The last axis of a robot wrist is driven round a right angle by two equal bevel gears. This is the driving one. It runs inside another hollow pinion. Distances are from the point where the two axes cross.

- Mating gear: 17 straight teeth, module 3, face 9 mm, tips 0.8 and roots 1.0 modules from the pitch cone.
- Two angular contact bearings, 30 × 47 × 9 mm, at 42 to 51 and 61 to 70. They fix the pinion endwise, with a 0.5 mm shim at each outer side.
- Needle bearing without inner ring, for a 28 mm journal, at 100 to 120. Lip seal for 28 mm at 122 to 126.
- Drive: a 20 mm shaft with involute spline, module 1, 18 teeth, slides in from the far end, at 140, and its teeth reach in to 112.
- Sealing cap, 22 mm across and 4 mm thick, pressed into the bore from the gear end, at 23 to 27. It keeps the grease out of the shaft.
- Beyond 70 mm, stay within 36 mm diameter.
- Torque 42 N m at peak, reversing, 1,800 rpm, in grease.
- 1,500 a year.

Gear and stem are one piece, because a keyed gear would leave no room for the hollow stem that the spline needs.

The pitch diameter is 51 mm. At the middle of the face the peak tooth force is 42 N m / 22.3 mm = 1.9 kN, which asks for hardened teeth. The needles also run straight on the 28 mm journal. Case-hardened 16MnCr5 serves both, with the seats ground afterwards.

A 36 mm hub ends at 41.5 mm and backs the first shim. The 30 mm seat is 0.012 mm over size, to hold the bearings' inner rings. A groove 1.6 mm wide at 70.5 mm takes a circlip that closes the stack. From 76 mm the stem is 28 mm.

The 30 mm seat has an undercut at the hub, 2 mm wide and 0.3 mm deep. No wheel can grind a sharp corner there. The first shim has less than 0.05 mm of room round the seat, so it would ride on the radius left in the corner and upset the mesh. The shim is thinner than the undercut is wide, and can drop into it off centre. So the undercut also dips 0.2 mm into the hub's face, out to 31 mm diameter, and its corner radius of 0.2 mm lies below that face. A flat 2.5 mm wide is left on the hub for the shim. The first bearing keeps 7.5 mm of its 9 mm seat, and the wall under the cut is 3.7 mm.

The spline is broached from 112 to 140 mm, and ahead of it the bore opens to 22 mm to let the broach through and to take the sealing cap. The wall there is 3 mm, and torsion about 16 MPa.

The blank is turned, and the straight teeth are milled.

The model, in CadQuery:

```python
"""Twist pinion."""

import math
import cadquery as cq

SPLINE = 28
SPLINE_DEPTH = 1.5
SPLINE_PLAY = 0.1
SNUG = 0.012
LEAD_IN = 0.5
SHIM = 0.5


def polar(r, angle):
    return r * math.cos(math.radians(angle)), r * math.sin(math.radians(angle))


def splined_bore(shaft, end):
    """The last steps of a hub's bore: a clear way, and what is broached to take a splined shaft."""
    return [(shaft + 2 - shaft % 2, end - SPLINE), (shaft - 2 * SPLINE_DEPTH, end)]


BACKLASH = 0.06  # of a module, off each gear
TWIST_SEAT = 42
TWIST_BACK = 70
TWIST_GROOVE = (28.6, TWIST_BACK + SHIM, 1.6)
SEAT_UNDERCUT = (29.4, 31, 2, 0.2)  # where the ground seat meets the hub: its floor, across its dip in the hub's face, width, depth of the dip and corner radius
MODULE, COUNT, FACE = 3, 17, 9
TOE, HUB, END = 22, 36, TWIST_SEAT - SHIM
STEM = [(30 + SNUG, TWIST_BACK + 6), (28, 140)]
INSIDE = splined_bore(20, 140)
MITRE_TIP, MITRE_ROOT = 0.8, 1.0  # stub teeth, in modules


def stepped(start, steps, inside=False):
    """The corners (radius, z) along a stepped shaft or bore, with a lead-in on each edge that stands out."""
    points, way = [], 1 if inside else -1
    for k, (d, end) in enumerate(steps):
        for z, other, inward in ((start, k - 1, 1), (end, k + 1, -1)):
            proud = d > 18 * inside and (not 0 <= other < len(steps) or (steps[other][0] - d) * way > 2 * LEAD_IN)
            pair = [(d / 2 + way * LEAD_IN, z), (d / 2, z + inward * LEAD_IN)] if proud else [(d / 2, z)]
            points += [p for p in pair[::inward] if p not in points[-1:]]
        start = end
    return points


def half_tooth(module, count, r):
    """Half the angle of an involute tooth at a radius, in degrees; pressure angle 20."""
    pitch = module * count / 2
    roll = [math.acos(min(1, pitch * math.cos(math.radians(20)) / radius)) for radius in (pitch, r)]
    return math.degrees((math.pi / 2 - BACKLASH) / count + math.tan(roll[0]) - roll[0] - math.tan(roll[1]) + roll[1])


def spline_outline(shaft):
    """The broached profile of a hub."""
    count, tip = shaft - 2, shaft / 2
    flank = [(r, half_tooth(1, count, r) + math.degrees(SPLINE_PLAY / 2 / r)) for r in (tip - SPLINE_DEPTH - 0.1, tip - 1.1, tip - 0.5, tip + 0.2)]
    return [polar(r, 360 * k / count + side * angle) for k in range(count) for side in (-1, 1) for r, angle in flank[::-side]]


def spline_of(inside):
    """The shaft that a bore takes, and where its spline starts and ends."""
    minor, end = inside[-1]
    return round(minor + 2 * SPLINE_DEPTH), end - SPLINE, end


def broach(shaft, start, end):
    return cq.Workplane("XY").workplane(offset=start).polyline(spline_outline(shaft)).close().extrude(end - start)


def back_cone(height, share=1):
    """Radius and z of a point that many modules above a mitre gear's pitch cone; share: of the way from the apex."""
    pitch, shift = MODULE * COUNT / 2, MODULE * height / math.sqrt(2)
    return (pitch + shift) * share, (pitch - shift) * share


def toe_share():
    return 1 - FACE / (MODULE * COUNT / math.sqrt(2))


def mitre_flank(height):
    """A point of the flank on the back cone, for the gap that lies on +x."""
    virtual = COUNT * math.sqrt(2)
    r, z = back_cone(height)
    angle = (180 / virtual - half_tooth(MODULE, virtual, MODULE * (virtual / 2 + height))) * math.sqrt(2)
    return cq.Vector(*polar(r, angle), z)


def mitre_profile():
    return [mitre_flank(height) for height in (-MITRE_ROOT, 0, MITRE_TIP + 0.1)]


def mitre_blank():
    """Its outside, from the dished toe to the end of the stem."""
    toe_tip, back = back_cone(MITRE_TIP, toe_share()), back_cone(-1.5)
    hub = [(HUB / 2, END), *stepped(back[1], [(HUB, END), *STEM])[4:]]
    return [(toe_tip[0] + toe_tip[1] - TOE, TOE), toe_tip, back_cone(MITRE_TIP), back, (HUB / 2, back[1]), *hub]


def mitre_gear():
    sections = []
    for reach in (0.5, 1.15):  # the gap, square to the pitch cone
        origin = cq.Vector(1, 0, 1) * (reach * MODULE * COUNT / 2)
        plane = cq.Plane(origin, xDir=(0, 1, 0), normal=(1, 0, 1))
        flank = [plane.toLocalCoords(p * (origin.Length / p.dot(plane.zDir))) for p in mitre_profile()]
        a = [(p.x, p.y) for p in flank]
        b = [(-p.x, p.y) for p in flank]
        gap = (
            cq.Workplane(plane)
            .moveTo(*a[0])
            .threePointArc(a[1], a[2])
            .lineTo(*b[2])
            .threePointArc(b[1], b[0])
            .close()
        )
        sections.append(gap.val())
    cutter = cq.Workplane(obj=cq.Solid.makeLoft(sections, True))

    piece = (
        cq.Workplane("XZ")
        .polyline(mitre_blank() + stepped(TOE, INSIDE, True)[::-1])
        .close()
        .revolve(360, (0, 0, 0), (0, 1, 0))
    )
    for k in range(COUNT):
        piece = piece.cut(cutter.rotate((0, 0, 0), (0, 0, 1), 360 * k / COUNT))
    return piece.cut(broach(*spline_of(INSIDE)))


d, start, width = TWIST_GROOVE
groove = cq.Workplane("XY").workplane(offset=start).circle(HUB / 2).circle(d / 2).extrude(width)

floor, across, wide, dip = SEAT_UNDERCUT
low, high = END - dip, END + wide
undercut = (  # lets the first shim lie flat
    cq.Workplane("XY")
    .workplane(offset=low)
    .circle(across / 2)
    .circle(floor / 2)
    .extrude(high - low)
    .edges(cq.selectors.RadiusNthSelector(0))
    .fillet(dip)
)

result = mitre_gear().cut(groove).cut(undercut)
```
